A freezer rack for cryo boxes needs its upper side closed and its four upright walls tied together. Measured from the middle of the rack in plan at floor level (x rearward, y along, z up, in mm), the uprights end in flat flanges at z = 167.5 that start at the open front, x = -70; the outer uprights' outer faces are at y = ±207.75, and the rear wall, with its outer face at x = 69.5, stops at z = 166.5 and must be covered at its upper edge. The freezer gives 175 of height and 142 of width per rack, a tug of up to 150 N along y may pass through the part, it sees -80 to 121 °C, detergent and ethanol, and 2,000 are made a year.

Strength asks little here. Even if the cover took the whole 150 N, its section of about 70 mm² would see 2 MPa. Mass decides instead: 0.5 mm sheet is enough, and 1 mm would add about 240 g. The material is 304 stainless, which needs no coating that welding would burn off.

The blank is laser cut and bent once. The flat panel lies on the uprights' flanges, where it can be spot welded. Along the rear it turns down into a lip 5 mm deep, which overlaps the rear wall by 3.5 mm and covers its raw edge. The lip's outer face is at x = 70, so the rack stays 140 mm wide. The free front corners and the tips of the lip are rounded to 1 mm for gloves and neighbouring racks.

CAD program (FreeCAD, mm):

```python
"""Top. The panel's outer face is on z = 0, which is 168 above floor level in the rack; x and y are the rack's."""

from math import cos, radians, sin

import FreeCAD as App
import Part
from FreeCAD import Vector

SHEET, WALL = 0.5, 1  # thickness of the case and of its end walls
WIDTH = 140
COLUMNS = 3
COLUMN_PITCH = 138
LENGTH = COLUMNS * COLUMN_PITCH - SHEET + 2 * WALL
FRONT, REAR = -WIDTH / 2, WIDTH / 2
LIP = 5
CORNER_R = 1  # tips of flanges, and free corners
TOP_PANEL = (FRONT, -LENGTH / 2, REAR - 2 * SHEET, LENGTH / 2)

t = SHEET
x0, y0, x1, y1 = TOP_PANEL

# Panel, with its free corners rounded
panel = Part.makeBox(x1 - x0, y1 - y0, t, Vector(x0, y0, -t))
corners = [e for e in panel.Edges if abs(e.CenterOfMass.x - x0) < 1e-6 and e.Length < 2 * t]
panel = panel.makeFillet(CORNER_R, corners)


def bend_point(radius, angle):
    """A point on the bend's section, at an angle from +x."""
    a = radians(angle)
    return Vector(x1 + radius * cos(a), y0, -2 * t + radius * sin(a))


# Flange along the +x edge: the bend, then the lip
inner = [bend_point(t, angle) for angle in (90, 45, 0)]
outer = [bend_point(2 * t, angle) for angle in (0, 45, 90)]
tip_in = Vector(x1 + t, y0, -LIP)
tip_out = Vector(x1 + 2 * t, y0, -LIP)
profile = Part.Wire([
    Part.LineSegment(outer[2], inner[0]).toShape(),
    Part.Arc(*inner).toShape(),
    Part.LineSegment(inner[2], tip_in).toShape(),
    Part.LineSegment(tip_in, tip_out).toShape(),
    Part.LineSegment(tip_out, outer[0]).toShape(),
    Part.Arc(*outer).toShape(),
])
flange = Part.Face(profile).extrude(Vector(0, y1 - y0, 0))
tips = [e for e in flange.Edges if abs(e.CenterOfMass.z + LIP) < 1e-6 and e.Length < 2 * t]
flange = flange.makeFillet(CORNER_R, tips)

result = panel.fuse(flange).removeSplitter()
Part.show(result)
```
